Small stage, two ball rows, no lubricant: each row needs a spacer that keeps its balls apart and on their raceways. 600 spacers a year.

From the middle of the row at mid travel (x along it, y across, z up, mm):
- four 2 mm balls, 2.5 apart;
- raceways 10 long, with faces at y ±0.5, one fixed and one moving ±1.5;
- free room between z −1.5 and 1.45, x ±6.5;
- above that, a fixed notch 3.8 long in x, between z 1.7 and 2.4 (2.2 in the second row), and a pocket of the same length in the moving plate, from z 3.0 (2.4 in the second row) to a roof at z 3.5. Both are centred on x 0;
- the spacer rolls along at half the plate's speed, and may creep 0.15 at most before something fixed or moving brings it back;
- vacuum, 1 K, bake at 120 °C.

PEEK slides dry on ceramic, releases little gas and bears the bake. The cage is drilled and milled from sheet, all in one thickness.

At 0.8 thick it has 0.1 on each side between the raceways. The body is 10.2 × 2.7. Ball holes of 2.1 give 0.1 of play and leave 0.4 between neighbours and 0.3 at the edges.

A tab in the middle does the guarding. It rises to z 3.3, through the fixed notch and at least 0.3 into the moving pocket, 0.2 short of its roof. Relative to either one the cage moves ±0.75, so the tab's width is 3.8 − 1.5 − 2 × 0.15 = 2. At the limit, with 0.05 of slack in its hole, an outer ball sits at 3.75 + 0.9 + 0.05 = 4.7, still 0.3 inside the raceway's end. The body's corners and the tab's roots have a 0.55 radius, which a small cutter can follow.

The part in FreeCAD (millimetres):

```python
"""Cage."""

import FreeCAD as App
import Part
from FreeCAD import Vector

BALLS = 4
BALL_PITCH = 2.5
CAGE_L = 10.2
CAGE_H = 2.7
CAGE_T = 0.8
CAGE_R = 0.55
CAGE_HOLE = 2.1
TAB_W = 2
TAB_H = 3.3

cage = Part.makeBox(CAGE_L, CAGE_T, CAGE_H, Vector(-CAGE_L / 2, -CAGE_T / 2, -CAGE_H / 2))
tab = Part.makeBox(TAB_W, CAGE_T, TAB_H, Vector(-TAB_W / 2, -CAGE_T / 2, 0))
cage = cage.fuse(tab).removeSplitter()

# all corners but the two at the top of the tab
corners = [
    e for e in cage.Edges
    if e.BoundBox.YLength > CAGE_T / 2 and abs(e.CenterOfMass.z) < CAGE_H
]
cage = cage.makeFillet(CAGE_R, corners)

holes = [
    Part.makeCylinder(
        CAGE_HOLE / 2,
        CAGE_T + 2,
        Vector((i - (BALLS - 1) / 2) * BALL_PITCH, -CAGE_T / 2 - 1, 0),
        Vector(0, 1, 0),
    )
    for i in range(BALLS)
]
cage = cage.cut(holes)

result = cage
Part.show(result)
```
